- Closes the front of a vane actuator, feeds it air and joins it to a gripper's body.
- Datum: shaft axis and the plate's front face; x across, y toward the air ports, depths rearward.
- Body in front: M4 bolts from behind at (±30, ±15); 4 mm dowels at (−16, 29) and (16, −29), standing out 6.5.
- Vane housing behind: round nose 49.95, bottoming at 12.0, which is the wall of a 45 mm chamber; flange 4.15 behind that; O-ring 47 × 1.5 round the nose at 14.0, sealing against this plate. M5 cap screws from the front at (±24, ±24), heads below the datum.
- Shaft: 10 land, O-ring 10 × 1.5 at 9.5; bearing 8 × 16 × 5, its rear face at 5.5.
- Two 4 mm barrier pins at (±4, 14.75), entering 4.
- Air: M5 ports at x ±6, depth 9.5, to opposite sides of the barrier; 8.3 ml swept in no less than 0.07 s.
- Up to 1.0 MPa, 1.6 kN on the wall; 60 °C.
- At most 80 square; 1,500 a year.

Holes enter this plate from three directions, and 1,500 a year doesn't call for a casting die. I mill it from 6061 plate, 68 square and 16 thick, and anodise it. The 50 mm nose seat is finished on the lathe, because the vane's rubber lip wipes its floor.

The M4 bolts at x = 30 set the width: their 4.5 holes keep 1.75 mm to the edge.

The bearing seat opens forward and is 15.985 across, a press fit. Its floor is 6.5 from the chamber wall, with the O-ring groove between. Warm aluminium can let the ring go, so the fit also needs retaining compound.

Each port leads through a 2.5 passage to a 1.15 hole into the chamber. That small hole limits the swing's speed. It lies at y = 20.2, clear of the barrier's pins. The pin holes are reamed to 4.02, so the barrier's load is shared without knocking.

CAD program (CadQuery, mm):

```python
"""Port plate."""

import math
import cadquery as cq

PITCH = {2.5: 0.45, 3: 0.5, 4: 0.7, 5: 0.8, 6: 1, 8: 1.25}
DRILL_POINT = 140
REAM_STOCK, REAM_ROOM = 0.2, 0.8  # a reamer's pilot is so much smaller, and so much deeper
SLIP = 0.05  # play of a pilot or a sliding fit
LEAD = 0.5  # lead-in chamfer
EDGE = 0.3  # broken edge


class Bore:
    """A set of like holes: "drill", "ream", "tap", or flat-bottomed "sink" and "bore", from mouths that look along out."""

    def __init__(self, name, kind, d, depth, out, mouths, chamfer=0):
        self.name = name
        self.kind = kind
        self.d = d
        self.depth = depth
        self.out = out
        self.mouths = mouths
        self.chamfer = chamfer

    @property
    def core(self):
        return {"tap": self.d - PITCH.get(self.d, 0), "ream": self.d - REAM_STOCK}.get(self.kind, self.d)

    @property
    def drilled(self):
        return self.depth + {"tap": 2 * PITCH.get(self.d, 0), "ream": REAM_ROOM}.get(self.kind, 0)

    @property
    def point(self):
        return 0 if self.kind in ("sink", "bore") else self.core / 2 / math.tan(math.radians(DRILL_POINT / 2))


PY = (0, 1, 0)
PZ = (0, 0, 1)
NZ = (0, 0, -1)
BOTH = (1, -1)


def four(x, y, z):
    return [(x, y, z), (-x, y, z), (-x, -y, z), (x, -y, z)]


BODY_L = 59.5
PORT_DEPTH, PASSAGE_D = 5.5, 2.5  # M5 x 0.8 ports
DRIVE_BOLT_X = 30
DRIVE_BOLT_Y = 15
PLATE_DOWELS, PLATE_DOWEL_L = [(-16, 29), (16, -29)], 12  # they centre the actuator on the gripper's body before its shaft meets the part that it turns
DOWEL_D = 4
DOWEL_IN = 5.5
RING_GROOVE_W = 2
CLOSE_FIT = 0.02  # of a reamed hole on a ground pin
PLATE_W, PLATE_T, PLATE_CORNER_D = 68, 16, 90
ROTARY_PORTS, ROTARY_PORTS_AT = 12, 69
RESTRICTOR_D, RESTRICTOR_Y = 1.15, 20.2  # vents the swept air in 0.07 s at the fastest
REAR_HOLES = 48
HOUSING_SCREW_SINK = 5.4
NOSE_D = 50
NOSE_L = 4
CHAMBER_D, CHAMBER_L = 45, 23  # its mouth has no chamfer, which would let air round the seals; they go in through a loading sleeve
SHAFT_D = 8
SHAFT_HOLE_D = 10.2
SHAFT_GROOVE_D = 12.65
SHAFT_GROOVE_OFF = 2.5
SMALL_BEARING_OD = 16
SMALL_RELIEF_D = 12.5
SMALL_RELIEF = 0.4
SMALL_PRESS = 0.015  # the middle of an N6 seat, which grips every outer ring; the bearings have clearance class C3 for it
SMALL_SEAT_D, SMALL_SEAT_OFF = SMALL_BEARING_OD - SMALL_PRESS, 6.5  # each seat's floor lies so far from its chamber wall
PLATE_SEAT = PLATE_T - NOSE_L - SMALL_SEAT_OFF
VANE_HUB_D = 14
BARRIER_PIN_X, BARRIER_PIN_D, BARRIER_PIN_L, BARRIER_PIN_IN = 4, 4, 32, 5
BARRIER_PIN_Y = (CHAMBER_D + VANE_HUB_D) / 4  # on the line of the air's push
PORT_Z = ROTARY_PORTS_AT - BODY_L
PLATE_HOLES = [
    Bore("screw seats", "sink", 9.5, HOUSING_SCREW_SINK, NZ, four(REAR_HOLES / 2, REAR_HOLES / 2, 0)),
    Bore("housing screws", "drill", 5.5, PLATE_T - HOUSING_SCREW_SINK + 0.3, NZ, four(REAR_HOLES / 2, REAR_HOLES / 2, HOUSING_SCREW_SINK)),
    Bore("drive bolts", "drill", 4.5, PLATE_T + 0.3, NZ, four(DRIVE_BOLT_X, DRIVE_BOLT_Y, 0)),
    Bore("dowels", "ream", DOWEL_D + SLIP, PLATE_DOWEL_L - DOWEL_IN + LEAD, NZ, [(x, y, 0) for x, y in PLATE_DOWELS], EDGE),
    Bore("shaft", "drill", SHAFT_HOLE_D, PLATE_T - NOSE_L + 0.3, NZ, [(0, 0, 0)]),
    Bore("bearing relief", "sink", SMALL_RELIEF_D, PLATE_SEAT + SMALL_RELIEF, NZ, [(0, 0, 0)]),
    Bore("bearing seat", "bore", SMALL_SEAT_D, PLATE_SEAT, NZ, [(0, 0, 0)], EDGE),
    Bore("nose seat", "bore", NOSE_D, NOSE_L, PZ, [(0, 0, PLATE_T)], LEAD),
    Bore("barrier pins", "ream", BARRIER_PIN_D + CLOSE_FIT, BARRIER_PIN_L - BARRIER_PIN_IN - CHAMBER_L + LEAD, PZ, [(s * BARRIER_PIN_X, BARRIER_PIN_Y, PLATE_T - NOSE_L) for s in BOTH], EDGE),
    Bore("rotation ports", "tap", 5, PORT_DEPTH, PY, [(s * ROTARY_PORTS / 2, PLATE_W / 2, PORT_Z) for s in BOTH], 0.2),
    Bore("air passages", "drill", PASSAGE_D, PLATE_W / 2 - 7 - RESTRICTOR_Y + 1, PY, [(s * ROTARY_PORTS / 2, PLATE_W / 2 - 7, PORT_Z) for s in BOTH]),
    Bore("restrictors", "drill", RESTRICTOR_D, PLATE_T - NOSE_L - PORT_Z, PZ, [(s * ROTARY_PORTS / 2, RESTRICTOR_Y, PLATE_T - NOSE_L) for s in BOTH]),
]


def hole_shape(bore):
    r, core = bore.d / 2, bore.core / 2
    corners = [(0, 0), (r + bore.chamfer, 0), (r, -bore.chamfer), (r, -bore.depth), (core, -bore.depth), (core, -bore.drilled), (0, -bore.drilled - bore.point)]
    return cq.Workplane("XZ").polyline(list(dict.fromkeys(corners))).close().revolve(360, (0, 0), (0, 1)).val()


def cut_holes(body, bores):
    for bore in bores:
        shape = hole_shape(bore)
        for mouth in bore.mouths:
            body = body.cut(cq.Workplane(obj=shape.moved(cq.Location(cq.Plane(mouth, (1, 0, 0), bore.out)))))
    return body


def cut_groove(body, inner_d, outer_d, middle, width):
    ring = cq.Workplane("XY", origin=(0, 0, middle - width / 2)).circle(outer_d / 2).circle(inner_d / 2).extrude(width)
    return body.cut(ring)


plate = (
    cq.Workplane("XY")
    .rect(PLATE_W, PLATE_W)
    .extrude(PLATE_T)
    .intersect(cq.Workplane("XY").circle(PLATE_CORNER_D / 2).extrude(PLATE_T))
    .faces("<Z or >Z")
    .edges()
    .chamfer(EDGE)
)
plate = cut_holes(plate, PLATE_HOLES)
plate = cut_groove(plate, SHAFT_D, SHAFT_GROOVE_D, PLATE_T - NOSE_L - SHAFT_GROOVE_OFF, RING_GROOVE_W)

result = plate
```
